A small climate probe has to hang in free air under a robot's belly, and it needs a holder. The probe is a 13 mm round stick with a flat back, reaching from 54 to 94 mm below the belly.

Use the belly and the line of its two M4 screws as datums. The screws are 14 mm apart across the robot. The probe's flat back lies 9 mm behind that line and takes one M3 screw from behind, 66 mm below the belly. A box with screw heads stands 20 mm behind the line. The probe's lead comes out of its top.

People will brush against it: allow 30 N at the probe's tip, forward or back. The air is wet and dusty. 60 a year.

A single angle does it: a short foot under the belly and a strip that runs down behind the probe's flat, so the air reaches the probe from the front and both sides. I cut it from 3.04 mm stainless sheet and bend it once. It needs no coating that a knock could chip.

The strip is 26 mm wide and 72 long, ending 6 mm below the probe's screw. A push of 30 N at the tip gives 30 × 92.5 = 2.8 N m. The weakest place is the foot at its two 4.5 mm holes, where 17 mm of width is left, less the broken outer edges: 108 MPa, about half of what 304 bears before it yields.

The inside radius equals the thickness, which leaves the M4 heads 2.5 mm clear of the bend. The back stands 12 mm behind the screw line, well clear of the box.

The strip stands 6.5 mm out on each side of the probe, where people brush past, and square corners there could cut. So I round both lower corners to 5 mm, and the foot's two front corners, which stand out as far, likewise. The sheet's edges are broken by 0.5 mm all round. The screw holes are only deburred, so that the heads keep their seats.

CAD program (build123d, mm):

```python
"""Probe bracket, as it hangs: the belly is at z = 0, forward is +x, and the line of the M4 screws is at x = -29."""

import math
from typing import NamedTuple
from build123d import *

DOWN = (0, 0, -1)
AFT = (-1, 0, 0)
BOTH = (-1, 1)
PITCH = {2: 0.4, 3: 0.5, 4: 0.7, 5: 0.8, 6: 1, 8: 1.25, 12: 1.5, 16: 1.5}
CLEAR = {2: 2.4, 3: 3.4, 4: 4.5, 5: 5.5, 6: 6.6, 8: 9}


class Holes(NamedTuple):
    """Like holes that start at these spots, on a face that looks toward out."""

    spots: list
    out: tuple
    d: float
    depth: float
    kind: str = "drilled"  # or "tapped", "reamed"
    blind: bool = False
    sink: float = 0  # countersink's diameter

    @property
    def core(self):
        """A tapped hole's drill: its diameter and how deep it goes."""
        return math.ceil(round(self.d - PITCH[self.d], 2) * 10) / 10, self.depth + 2 * PITCH[self.d] * self.blind

    @property
    def middles(self):
        """Points on the holes' axes, half way in."""
        return [list(Vector(spot) - Vector(self.out) * self.depth / 2) for spot in self.spots]

    def places(self, lift=0):
        """Where screws stand whose heads bear so far above the face."""
        return [facing(Vector(spot) + Vector(self.out) * lift, self.out) for spot in self.spots]


def facing(spot, out):
    """A place whose z points toward out."""
    return Plane(origin=spot, z_dir=out).location


def drill(*patterns):
    for holes in patterns:
        with Locations(*holes.places()):
            Cylinder(holes.d / 2, holes.depth, align=(Align.CENTER, Align.CENTER, Align.MAX), mode=Mode.SUBTRACT)
            if holes.kind == "tapped" and holes.blind:
                Cylinder(holes.core[0] / 2, holes.core[1], align=(Align.CENTER, Align.CENTER, Align.MAX), mode=Mode.SUBTRACT)
            if holes.sink:
                Cone(holes.d / 2, holes.sink / 2, (holes.sink - holes.d) / 2, align=(Align.CENTER, Align.CENTER, Align.MAX), mode=Mode.SUBTRACT)


def outline(points, plane=Plane.XY):
    """A closed sketch through (u, v) or (u, v, corner radius)."""
    with BuildSketch(plane) as sketch:
        with BuildLine():
            Polyline(*[p[:2] for p in points], close=True)
        make_face()
        for u, v, radius in (p for p in points if len(p) > 2 and p[2] > 0):
            fillet(sketch.vertices().sort_by_distance((u, v, 0))[0], radius)
    return sketch.sketch


def prism(points, plane, start, end, mode=Mode.ADD):
    """Extrudes an outline on the plane from start to end along the plane's normal."""
    extrude(outline(points, plane.offset(start)), amount=end - start, dir=plane.z_dir, mode=mode)


def folded(points, thickness, radius):
    """The section of a sheet that is folded leftward at each inner one of these points, which lie on its outer face."""
    ways = [(Vector(b) - Vector(a)).normalized() for a, b in zip(points, points[1:])]
    left = [Vector(-w.Y, w.X) * thickness for w in ways]
    inner = [Vector(p) + shift for p, shift in zip(points, [left[0], *(a + b for a, b in zip(left, left[1:])), left[-1]])]
    bent = lambda k: 0 < k < len(points) - 1
    return [*((*p, (radius + thickness) * bent(k)) for k, p in enumerate(points)), *reversed([(p.X, p.Y, radius * bent(k)) for k, p in enumerate(inner)])]


PROBE_X = -32
PROBE_D = 13
PROBE_SCREW_Z = -66
PROBE_BOLTS = [(PROBE_X + 3, j * 7) for j in BOTH]
PROBE_BACK = PROBE_X - PROBE_D / 2 + 0.5
PROBE_BRACKET_WIDE, PROBE_BRACKET_T = 26, 3.04
PROBE_BRACKET_R, EDGE_BREAK = 5, 0.5  # people brush past its corners and edges
PROBE_PATH = [(PROBE_X + 10, 0), (PROBE_BACK - PROBE_BRACKET_T, 0), (PROBE_BACK - PROBE_BRACKET_T, PROBE_SCREW_Z - 6)]
PROBE_BRACKET_HOLES = [
    Holes([(x, y, -PROBE_BRACKET_T) for x, y in PROBE_BOLTS], DOWN, CLEAR[4], PROBE_BRACKET_T),
    Holes([(PROBE_BACK - PROBE_BRACKET_T, 0, PROBE_SCREW_Z)], AFT, CLEAR[3], PROBE_BRACKET_T),
]

with BuildPart() as bracket:
    prism(folded(PROBE_PATH, PROBE_BRACKET_T, PROBE_BRACKET_T), Plane.XZ, -PROBE_BRACKET_WIDE / 2, PROBE_BRACKET_WIDE / 2)
    lower, front = bracket.edges().filter_by(Axis.X).group_by(Axis.Z)[0], bracket.edges().filter_by(Axis.Z).group_by(Axis.X)[-1]
    fillet([*lower, *front], PROBE_BRACKET_R)
    # From the strip's two lowest edges the chamfer runs on round both outlines of the sheet, as their corners are round
    chamfer(bracket.edges().filter_by(Axis.Y).group_by(Axis.Z)[0], EDGE_BREAK)
    drill(*PROBE_BRACKET_HOLES)

result = bracket.part
```
